Below each arm of a drone hangs a motor whose rotating bell is centred and held by this part, at up to 4,640 rpm, in rain and from -20 to 50 °C. With z upward from the lower face of the bell's hub, the hub has an 8 mm bore up to z = 8; two bearings with 8 mm bores, which have to slide on, lie at z = 8 to 13 and 24 to 29, with a loose spacer of 8.1 mm bore and 11 mm length between their inner rings, and a loose cap on the upper one takes an M4 screw that must clamp both inner rings; below the hub a 4 mm propeller plate has a 10 mm centring hole, and a second plate, whose upper face lies at z = -10.7, is held by an M3 screw. Thrust of 45 N passes from the bell straight into the lower bearing; 8,000 are needed a year.

Bearings and propeller have to run true to each other, so both bearing seats and the propeller's pilot are turned in one chucking. Free-cutting 303 suits bar work in this number and withstands rain.

The shaft is 39.2 mm long. A 9.9 mm collar, 3 mm high, centres the propeller plate and stops against the hub's lower face. Above it the shaft is 8.03 mm, a press fit in the bell. From just below the lower bearing it drops to 7.994 mm, so that the inner rings slide on.

The top ends 0.5 mm below the upper bearing's face. The cap therefore bears on the inner ring and not on the shaft, and the M4 screw in the end clamps the rings. A 6 mm nose reaches down to the second plate, with an M3 thread in it.

The model, in CadQuery:

```python
"""Motor shaft. z = 0 lies on the arm's axis; the lower face of the bell's hub is at z = -53."""

import cadquery as cq

PITCH = {3: 0.5, 4: 0.7}  # metric coarse threads


def turned(plane, profile):
    """A profile of (radius, height) revolved about a plane's local y axis."""
    return cq.Workplane(plane).polyline(profile).close().revolve(360, (0, 0, 0), (0, 1, 0))


def tapped(plane, m, depth):
    """A tapped hole as a drill and tap leave it, along a plane's local y axis; threads stand at their major diameter."""
    r = round(m - PITCH[m], 2) / 2
    deep = depth + 3 * PITCH[m]
    return turned(plane, [(0, -0.6), (m / 2, -0.6), (m / 2, depth), (r, depth), (r, deep), (0, deep + 0.6 * r)])


POD_FLOOR = -24
HUB_Z = -53
SHAFT_D = 8
TUBE_TIP = -45
JOURNAL = SHAFT_D / 2 - 0.003
HUB_T = 4
HUB_PILOT = 10
WAVE_GAP = 0.7
WASHER_T = 1
BLADE_T = 5
BLADE_Z = HUB_Z - HUB_T - WASHER_T - BLADE_T / 2
GUARD_Z = BLADE_Z - BLADE_T / 2 - WAVE_GAP
SHAFT_TOP = POD_FLOOR - 0.5
SHAFT_PROFILE = [(0, GUARD_Z), (2.7, GUARD_Z), (3, GUARD_Z + 0.3), (3, HUB_Z - 3), (HUB_PILOT / 2 - 0.35, HUB_Z - 3), (HUB_PILOT / 2 - 0.05, HUB_Z - 2.7), (HUB_PILOT / 2 - 0.05, HUB_Z), (SHAFT_D / 2 + 0.015, HUB_Z),
                 (SHAFT_D / 2 + 0.015, TUBE_TIP - 0.8), (JOURNAL, TUBE_TIP - 0.4), (JOURNAL, SHAFT_TOP - 0.4), (SHAFT_D / 2 - 0.4, SHAFT_TOP), (0, SHAFT_TOP)]

# local y points down into the shaft from its top, and up into it from its lower end
TOP_END = cq.Plane(origin=(0, 0, SHAFT_TOP), xDir=(1, 0, 0), normal=(0, 1, 0))
LOWER_END = cq.Plane(origin=(0, 0, GUARD_Z), xDir=(1, 0, 0), normal=(0, -1, 0))

shaft = (
    turned(cq.Plane.named("XZ"), SHAFT_PROFILE)
    .cut(tapped(TOP_END, 4, 8))
    .cut(tapped(LOWER_END, 3, 5.5))
)

result = shaft
```
